A wafer prober of up to 500 kg stands on four levelling feet. This part joins one foot to the machine's frame of welded steel tube.

Positions are in mm from the cabinet's outer corner: x along the side rail, y across it, heights from the floor.

- Side rail above: y = 18 to 43.4, underside at 78.7.
- Corner post: inner face at x = 25.4, from y = 0 to 50.8.
- Foot: upright M16 stud at x = 54, y = 54, turned to set the height. It reaches up to 105. Its 14.8 mm locknut sits under the part, above a hexagon that ends at 29.
- Room: the side panel's flange ends at y = 16; the floor pan begins at x = 92 and y = 92.
- Load: on an uneven floor two diagonal feet may carry everything, 500 x 9.81/2 = 2450 N each.
- Two of the corners are mirrored; one shape should fit all four.
- 600 a year, used indoors.

The stud stands beside the rail, so the plate has to reach out from under the rail and hold a thread there. The stud's axis is only 10.6 mm from the rail's face. A nut on top, 24 mm across flats, would hit the rail, so the plate itself is tapped M16.

That sets the thickness: 12.7 mm gives six turns of thread. Bending is mild. At the rail's face it is 2450 x 10.6/(57.2 x 12.7²/6) = 17 N/mm².

S235 welds readily to the tube and is coated with the frame. The outline is laser cut.

The plate is 57.2 x 70 mm with the hole in its middle, so it fits all four corners. Pushed against the post, it puts the hole at x = 54 without measuring, since 25.4 + 57.2/2 = 54. Its 70 mm width leaves 3 mm to the side panel's flange and 3 mm to the floor pan.

CAD program (build123d, mm):

```python
"""Foot plate. The origin is on its underside, at the hole's axis: x = 54, y = 54 and 66 above the floor in the brief's positions."""

from build123d import *

PLATE_13 = 12.7
TUBE = 25.4
CUT = Mode.SUBTRACT
MACHINE = Location()


def pad(sketch, span, axis="Z", mode=Mode.ADD, on=MACHINE):
    """Extrudes a sketch over a span of the axis. Its u and v are x, y for Z; y, z for X; x, z for Y."""
    start = {"X": Plane.YZ.offset(min(span)), "Y": Plane.XZ.offset(-max(span)), "Z": Plane.XY.offset(min(span))}[axis]
    plane = Plane(on * start.location)
    extrude(plane * sketch, amount=abs(span[1] - span[0]), dir=plane.z_dir, mode=mode)


def slab(u, v, span, at=((0, 0),), r=0, axis="Z", mode=Mode.ADD, on=MACHINE):
    """Rectangles u by v about the points, with corner radius r, extruded over the span."""
    with BuildSketch() as sketch:
        with Locations(*at):
            RectangleRounded(u, v, r) if r else Rectangle(u, v)
    pad(sketch.sketch, span, axis, mode, on)


def disc(d, span, at=((0, 0),), axis="Z", mode=Mode.ADD, on=MACHINE):
    with BuildSketch() as sketch:
        with Locations(*at):
            Circle(d / 2)
    pad(sketch.sketch, span, axis, mode, on)


def bore(d, span, at=((0, 0),), axis="Z", on=MACHINE):
    disc(d, span, at, axis, CUT, on)


FOOT_IN, FOOT_D = 54, 70

with BuildPart() as p:
    slab(2 * (FOOT_IN - TUBE), FOOT_D, (0, PLATE_13), r=3)
    bore(16, (0, PLATE_13))  # M16

result = p.part
```
